Cover the left half of a patrol robot's camera head; a right half meets it on the centre plane. The datum is the point where the vertical pan axis crosses the level tilt axis. A metal side plate has its outer face 33 mm to the left, with two M4 threads 40 mm below the datum and 20 mm fore and aft. The belt drive beyond it reaches 49 mm to the left, and its motor 80 mm to the rear, or 81 mm when it is slid back to tighten the belt. A 20 mm shaft leaves along the tilt axis, and a camera pod turns on it beyond 62 mm. The fixed neck ends 91 mm below, and a 55 mm seal ring rises from it on the pan axis. A 75 N pull at the head's top is shared by both halves. Mist settles on it. 100 a year.

This is a thin box with deep screw pillars, needed 100 times a year, so it is printed in PETG, filled and painted. It is built with its flat outer side down, and walls and pillars rise from there.

The outer side lies 60 mm out, 2 mm inside the pod's path and 8 mm clear of the drive behind a 3 mm wall. The back is at 86 mm, which leaves 3 mm to the drive, or 2 mm with the motor slid right back. The floor is 87 mm down, 4 mm above the neck. The shaft's hole is 22 mm, and the floor's opening 60 mm round the seal ring.

Each half stops 0.2 mm short of the centre plane. Left open, the 0.4 mm gap in the roof would let mist run through onto the motor, so the roof, front and back edges get a 2 mm bead of neutral silicone before the second half is screwed on. The bead has 3.1 mm² of section and the gap 0.4 x 3 = 1.2 mm², so it fills the gap right across the wall. What is squeezed outward is wiped off, and what is squeezed inward stands about 1 mm proud at most, short of the motor even when that is slid right back. To reach the belt, the bead is slit with a razor blade, and a new one is laid on closing.

Two pillars of 13 mm diameter reach in to the side plate. Their screws are sunk 23 mm, which leaves 4 mm of plastic under each head and a short M4 screw.

Half the pull, 37.5 N at 104 mm above the screws, puts 1.95 N m on each pillar, or about 11 MPa across the layers. The 3 mm wall round the pillar's foot is worse off: as a plate round a stiff boss of 6.5 mm radius it bends to about 0.95 x 1950 / (6.5 x 3²) = 32 MPa. That runs along the layers, where printed PETG bears some 45 MPa, so it holds with a factor of 1.4.

The part in FreeCAD (millimetres):

```python
"""Left head shell. X points forward, Y left and Z up from the floor, so the brief's datum lies at (0, 0, 1485)."""

import FreeCAD as App
import Part
from FreeCAD import Vector

WALL = 3
SEAM = 0.8
CLEAR = {3: 3.4, 4: 4.5, 5: 5.5, 6: 6.6, 8: 9}  # clearance holes by thread
HEAD_Z, HEAD_TOP, HEAD_BACK, HEAD_FRONT, HEAD_HALF = 1398, 1549, -86, 76, 60
TILT_Z = 1485
SHAFT_D = 20
PAN_FLANGE_D = 48
CHEEK_OUT = 33
HEAD_SCREWS = ((20, -40), (-20, -40))


def rounded_block(inset):
    """The head's block with rounded corners and rims, with every side moved inward by inset."""
    block = Part.makeBox(
        HEAD_FRONT - HEAD_BACK - 2 * inset,
        2 * (HEAD_HALF - inset),
        HEAD_TOP - HEAD_Z - 2 * inset,
        Vector(HEAD_BACK + inset, -HEAD_HALF + inset, HEAD_Z + inset),
    )
    corners = [e for e in block.Edges if abs(e.Vertexes[0].Z - e.Vertexes[-1].Z) > 1]
    block = block.makeFillet(14 - inset, corners)
    rims = [e for e in block.Edges if abs(e.Vertexes[0].Z - e.Vertexes[-1].Z) < 1e-4]
    return block.makeFillet(9 - inset, rims)


def drill(shape, places, diameter, depth=8):
    """Holes along the z of each place, to that depth both ways."""
    hole = Part.makeCylinder(diameter / 2, 2 * depth, Vector(0, 0, -depth))
    for place in places:
        shape = shape.cut(hole.transformed(place.toMatrix()))
    return shape


def make_left_head_shell():
    shell = rounded_block(0).cut(rounded_block(WALL))
    left = Part.makeBox(
        HEAD_FRONT - HEAD_BACK + 20,
        HEAD_HALF + 10,
        HEAD_TOP - HEAD_Z + 20,
        Vector(HEAD_BACK - 10, SEAM / 4, HEAD_Z - 10),
    )
    shell = shell.common(left)  # silicone fills the gap to the right half, except in the floor
    sideways = App.Rotation(Vector(1, 0, 0), 90)
    shell = drill(shell, [App.Placement(Vector(0, HEAD_HALF, TILT_Z), sideways)], SHAFT_D + 2)
    shell = drill(shell, [App.Placement(Vector(0, 0, HEAD_Z), App.Rotation())], PAN_FLANGE_D + 12)

    inward = Vector(0, -1, 0)
    spots = [Vector(x, HEAD_HALF, TILT_Z + z) for x, z in HEAD_SCREWS]
    bosses = [Part.makeCylinder(6.5, HEAD_HALF - CHEEK_OUT, spot, inward) for spot in spots]
    shell = shell.multiFuse(bosses).removeSplitter()
    for spot in spots:
        shell = shell.cut(Part.makeCylinder(CLEAR[4] / 2, HEAD_HALF, spot, inward))
        shell = shell.cut(Part.makeCylinder(4.2, HEAD_HALF - CHEEK_OUT - 4, spot, inward))
    return shell.removeSplitter()


result = make_left_head_shell()
Part.show(result)
```
